- Carries one drive wheel of a robot vacuum and joins it to its last gear. Two per robot, 120,000 a year.
- Datum: the gear-side face of the bush it runs in.
- Toward the wheel: bush bore 5.0 mm, from 0 to 8; hub bore 4.53 mm, gripping from 13.3 to 20.7.
- Toward the gear: gear bore 5.14 mm, from 0.15 to 8.05; a blind supporting bore of 5.1 mm, from 8.2 to 10.15.
- Worst load: 28 N, the whole robot, acting 13.75 mm from the datum on the wheel side, with 0.8 N m when the wheel stalls. Normal speed 85 rpm.
- Neither hub nor gear may slip. Indoor air, some damp from floors.

Three diameters growing from wheel to gear let the axle, with its gear already on, pass through the bush hub end first. The hub is pressed on last.

- 4.6 mm in the hub, 0.07 mm over its bore
- 4.96 mm in the bush, 0.04 mm under its bore, and again in the supporting bore, 0.14 mm under that
- 5.2 mm in the gear, 0.06 mm over its bore

Both seats are knurled, since a smooth press fit in plastic relaxes. In the middle of the bush the axle sees 28 x 9.75 = 273 N mm, or 273/12 = 23 MPa in bending. The thinnest section, 4.6 mm, sees 800/19.1 = 42 MPa in torsion. Low-carbon steel is ample.

The steps differ by only a few tenths, so cold heading forms them from wire with no turning: one seat is extruded, the other upset. The piece is 30 mm long, and 5 µm of zinc keeps rust off.

The model, in FreeCAD:

```python
"""Axle. Knurled at the seats of hub and gear. The bush's gear-side face, the brief's datum, lies at z = 2.15; the gear is toward +z, the wheel toward -z."""

import FreeCAD as App
import Part
from FreeCAD import Vector

CASE_FLOOR = 1.8
STACK_Z, STACK_H = 2.3, 7.9
PIN_L = 12
TRACK = 234
TYRE_W = 18
ARM_Y = 128.6
AXLE_D = 5
BUSH_L = 8


def turned(profile):
    """A profile of radii and heights, revolved about an upright axis."""
    points = [Vector(r, 0, z) for r, z in profile]
    face = Part.Face(Part.makePolygon(points + points[:1]))
    return face.revolve(Vector(0, 0, 0), Vector(0, 0, 1), 360)


BUSH_Z = CASE_FLOOR + 0.35 - BUSH_L
HUB_FACE = TRACK / 2 - TYRE_W / 2 - ARM_Y
AXLE_PROFILE = [(0, HUB_FACE + 2.6), (2, HUB_FACE + 2.6), (2.3, HUB_FACE + 3.1), (2.3, BUSH_Z - 1.3), (AXLE_D / 2 - 0.02, BUSH_Z - 0.9), (AXLE_D / 2 - 0.02, STACK_Z), (AXLE_D / 2 + 0.1, STACK_Z + 0.3),
                (AXLE_D / 2 + 0.1, STACK_Z + STACK_H - 0.6), (AXLE_D / 2 - 0.02, STACK_Z + STACK_H - 0.3), (AXLE_D / 2 - 0.02, PIN_L - 0.3), (AXLE_D / 2 - 0.3, PIN_L), (0, PIN_L)]

axle = turned(AXLE_PROFILE)

result = axle
Part.show(result)
```
